Design the piece that joins a robot arm to its table and takes in its supply cable. Datum: centre of the table face, z up.

- Table: four M8 threads on a 170 mm circle at 45° to x; two 8 mm pins at x = ±85, standing 8 mm out. Free area 200 mm round.
- First joint: 151 mm across, its shoulder at z = 99.3. Its face teeth lie between 110 and 124 mm diameter, 15 in 16 equal places (the one at +x is empty), 7 mm wide and 1.4 mm high, flanks 30° to the face, roots at z = 93.3.
- A clamp ring between z = 85.9 and 98.7 draws the two pieces together. On this piece it presses upward against a conical flank, from 118 mm diameter at z = 88.5 to 124 mm at z = 90.2.
- M23 panel socket with M20 × 1.5 shank, facing +y at z = 24; an earth screw and a cable clip inside, both M4.
- Load: 585 Nm, tilting or twisting, during a stop.
- Indoors, IP54. 4,000 a year.

The piece is round apart from its holes, so it is turned from 6061-T6, then milled.

It spreads from 151 mm at the joint to 190 mm at the table. A 585 Nm tilt over two opposite bolts pulls 585 / 0.17 = 3.4 kN, easy for M8. The screws seat on a 20 mm thick rim, in four pockets cut into the slope so that a tool reaches them from above.

One pin enters a round 8.03 mm hole, the other a slot 10 mm long, so pin spacing cannot jam the fit.

The top carries the clamp's neck and lip with 15 vee pockets. Its flat stays 0.2 mm below the joint's tooth roots, so only the flanks seat. The neck's root is rounded by 1.2 mm, and the wall inside it is 7 mm.

Below z = 73 the bore opens to 136 mm for socket and wires. A 38 mm flat outside seats the socket; two blind M4 threads in the roof take earth screw and clip.

The part in CadQuery (millimetres):

```python
"""Foot."""

from math import radians, sqrt, tan
import cadquery as cq

SHOULDER_HEIGHT = 180.7
LEAD = 0.5  # lead-in chamfer
PITCH = {2: 0.4, 2.5: 0.45, 3: 0.5, 4: 0.7, 5: 0.8, 6: 1, 8: 1.25, 12: 1.75}
DRILL_POINT = 0.3  # height of a 118 degree point, in diameters


class Round(float):
    """A corner of a turned profile that is rounded; a plain number is a chamfer."""


class Large:
    r, band = 75.5, 14
    branch_z = 81.4
    mouth_r, neck_r, tip_r, neck, teeth = 55, 59, 62, 3.2, 16  # clamped coupling
    throat_r = 52  # behind the neck


FLANK = 30
TOOTH_WIDTH = 7
NECK_ROOT = 1.2
TOOTH_RELIEF = 0.2  # the flats stay apart, so that the teeth alone seat, centre and drive a coupling
FOOT_R, FOOT_SEAT, FOOT_BOLT_R, FOOT_HOLE, FOOT_POCKET_R = 95, 20, 85, 8.5, 8
FOOT_HEIGHT = SHOULDER_HEIGHT - Large.branch_z - Large.band
FOOT_BORE_R = 68
FOOT_ROOF = 73
DOWEL_DEPTH = 9
DOWEL_SEAT = 8.03
DOWEL_SLOT = 10
SOCKET_Z, SOCKET_SEAT_R, SOCKET_SPOT, EARTH_AT, FOOT_CLAMP_AT = 24, 86, 38, (0, 61), (-61, 0)


def slope(angle):
    return tan(radians(angle))


def outline(profile):
    """The sketch of a closed (r, z) profile with its corners broken."""
    points = [p[:2] for p in profile]
    section = cq.Sketch().polygon([*points, points[0]])
    for r, z, *size in profile:
        if size:
            section.reset().vertices(cq.selectors.NearestToPointSelector((r, z, 0)))
            if isinstance(size[0], Round):
                section.fillet(size[0])
            else:
                section.chamfer(size[0])
    return section.reset()


def drill_depth(d, depth):
    """How deep the core hole of a blind thread goes, at its full diameter."""
    return depth + 2 * PITCH[d]


def turned(points, origin):
    """A tool turned about the vertical through its origin."""
    return cq.Workplane("XZ", origin=origin).polyline(points).close().revolve(360, (0, 0, 0), (0, 1, 0))


def blind_thread(d, depth, origin):
    """The room of a blind tapped hole, from its origin up."""
    core, deep = (d - PITCH[d]) / 2, drill_depth(d, depth)
    return turned([(0, 0), (d / 2, 0), (d / 2, depth), (core, depth), (core, deep), (0, deep + 2 * core * DRILL_POINT)], origin)


def drilled(d, depth, origin):
    """A drilled hole, from its origin up."""
    return turned([(0, 0), (d / 2, 0), (d / 2, depth), (0, depth + d * DRILL_POINT)], origin)


def pocket_face(j):
    """How far a pocketed flange stands out of its shoulder; the toothed one takes the rest of the band."""
    return j.band / 2 + 1


def socket_side(j):
    """The receiving half of a coupling, from its shoulder at z = 0 round to its mouth: a pocketed flange."""
    face = pocket_face(j) - TOOTH_RELIEF
    return [(j.neck_r, 0, Round(NECK_ROOT)), (j.neck_r, j.neck), (j.tip_r, j.neck + (j.tip_r - j.neck_r) * slope(FLANK)), (j.tip_r, face, 0.3), (j.mouth_r, face, LEAD),
            (j.mouth_r, face - 2), (j.throat_r, face - 2, LEAD)]


def raised(profile, z):
    return [(p[0], p[1] + z, *p[2:]) for p in profile]


def tooth_angles(j):
    """One tooth and its pocket are left out, so that a coupling seats one way only."""
    return [360 * k / j.teeth for k in range(1, j.teeth)]


def coupling_pocket(j, z):
    """A vee pocket of a receiving flange whose shoulder is at z."""
    face = pocket_face(j)
    half = TOOTH_WIDTH / 2 + 1 / slope(FLANK)
    vee = [(-half, face + 1), (0, face - TOOTH_WIDTH / 2 * slope(FLANK)), (half, face + 1)]
    return cq.Workplane("YZ", origin=(j.mouth_r - 2, 0, z)).polyline(vee).close().extrude(j.tip_r - j.mouth_r + 3)


def foot_profile():
    return [(FOOT_BORE_R, 0, LEAD), (FOOT_R, 0, LEAD), (FOOT_R, FOOT_SEAT, Round(20)), (Large.r, FOOT_HEIGHT - 8, Round(30)), (Large.r, FOOT_HEIGHT, 0.3),
            *raised(socket_side(Large), FOOT_HEIGHT), (Large.throat_r, FOOT_ROOF, LEAD), (FOOT_BORE_R, FOOT_ROOF, Round(1))]


def foot_pocket():
    """A bolt pocket: a right-angled notch, rounded about its bolt."""
    apex = FOOT_BOLT_R - FOOT_POCKET_R * sqrt(2)
    return (
        cq.Workplane("XY", origin=(0, 0, FOOT_SEAT))
        .polyline([(apex + 30, 30), (apex, 0), (apex + 30, -30)])
        .close()
        .extrude(FOOT_HEIGHT)
        .edges("<X")
        .fillet(FOOT_POCKET_R)
    )


foot = cq.Workplane("XZ").placeSketch(outline(foot_profile())).revolve(360, (0, 0, 0), (0, 1, 0))

pocket = foot_pocket()
for angle in (45, 135, 225, 315):
    foot = foot.cut(pocket.rotate((0, 0, 0), (0, 0, 1), angle))
foot = foot.cut(cq.Workplane("XY").polarArray(FOOT_BOLT_R, 45, 360, 4).circle(FOOT_HOLE / 2).extrude(FOOT_HEIGHT))

vee_pocket = coupling_pocket(Large, FOOT_HEIGHT)
for angle in tooth_angles(Large):
    foot = foot.cut(vee_pocket.rotate((0, 0, 0), (0, 0, 1), angle))

foot = foot.cut(drilled(DOWEL_SEAT, DOWEL_DEPTH + 1, (FOOT_BOLT_R, 0, 0)))
foot = foot.cut(cq.Workplane("XY").center(-FOOT_BOLT_R, 0).slot2D(DOWEL_SLOT, DOWEL_SEAT).extrude(DOWEL_DEPTH))

socket = cq.Workplane("XZ", origin=(0, SOCKET_SEAT_R, SOCKET_Z))
foot = foot.cut(socket.circle(SOCKET_SPOT / 2).extrude(-20))
foot = foot.cut(socket.circle(10).extrude(25))  # M20 x 1.5

for at in (EARTH_AT, FOOT_CLAMP_AT):
    foot = foot.cut(blind_thread(4, 8, (*at, FOOT_ROOF)))

result = foot
```
